In a robot's forearm, two small motors and a belt idler sit on a 6 mm aluminium deck and slide ±2 mm to tension their belts. We need the piece below the deck that their screws pull against: 120 a year, three per arm.

Datum is the unit's axis at the deck's underside. Two M4 screws come down through slots, diagonally opposite on a 46 mm circle, and reach 5 mm below. The deck's middle slot is 30.4 mm wide and 34.4 mm long. The piece goes on from below, over a fitted pulley up to 26 mm across. Later a pulley 49 mm across turns 6 mm below the deck. The next unit's axis is 45 mm away along the slide. Belts pull sideways with up to 300 N.

Loose nuts could not be held in there, so both threads go into one plate that slides along with its unit. It is cut by laser from 5 mm S235 and tapped; aluminium would give a weaker thread.

Five millimetres uses the screws' full reach, seven turns, and stays 1 mm above the turning pulley. The outline is 42 mm square. That leaves about 3 mm to the next ring with both units at mid-slide, and still covers the deck's slot by 1.8 mm at the end of the slide. Slid fully toward each other, the two units would close by 4 mm, so their rings touch first; that does no harm, as the belt between them is tightened by moving them apart. The 31 mm bore passes over the fitted pulley.

The joint holds by friction. With 2 kN in each screw, one face alone resists 2 × 2,000 × 0.15 = 600 N, twice the belts' pull.

Steel can rust, so the ring is zinc plated. It is the same either way up, and fits all three units.

CAD program (FreeCAD, mm):

```python
"""Clamp ring."""

import math
import FreeCAD as App
import Part
from FreeCAD import Vector

FRAMES = {
    60: dict(pilot=50, circle=70, screw=5, ear=7, shaft=14, reach=30, cap=24), 40: dict(pilot=30, circle=46, screw=4, ear=5, shaft=8, reach=25, cap=20)}
CLAMP_T = 5


def polar(radius, angle):
    return radius * math.cos(math.radians(angle)), radius * math.sin(math.radians(angle))


def circle_of(diameter, count, start=0):
    return [polar(diameter / 2, start + 360 * k / count) for k in range(count)]


def level(points, z):
    return [Vector(x, y, z) for x, y in points]


def slab(size, radius, z0, z1):
    """A rectangle with round corners, from z0 to z1."""
    box = Part.makeBox(size[0], size[1], z1 - z0, Vector(-size[0] / 2, -size[1] / 2, z0))
    corners = [e for e in box.Edges if e.BoundBox.ZLength > (z1 - z0) / 2]
    return box.makeFillet(radius, corners)


def drilled(shape, points, diameter, depth):
    for p in points:
        shape = shape.cut(Part.makeCylinder(diameter / 2, depth, p - Vector(0, 0, depth)))
    return shape


SMALL = FRAMES[40]


def motor_holes(frame, count=4):
    return circle_of(frame["circle"], count, 45)


ring = slab((42, 42), 6, -CLAMP_T, 0)
ring = drilled(ring, [Vector(0, 0, 0)], SMALL["pilot"] + 1, CLAMP_T)
ring = drilled(ring, level(motor_holes(SMALL, count=2), 0), 4, CLAMP_T)

result = ring
Part.show(result)
```
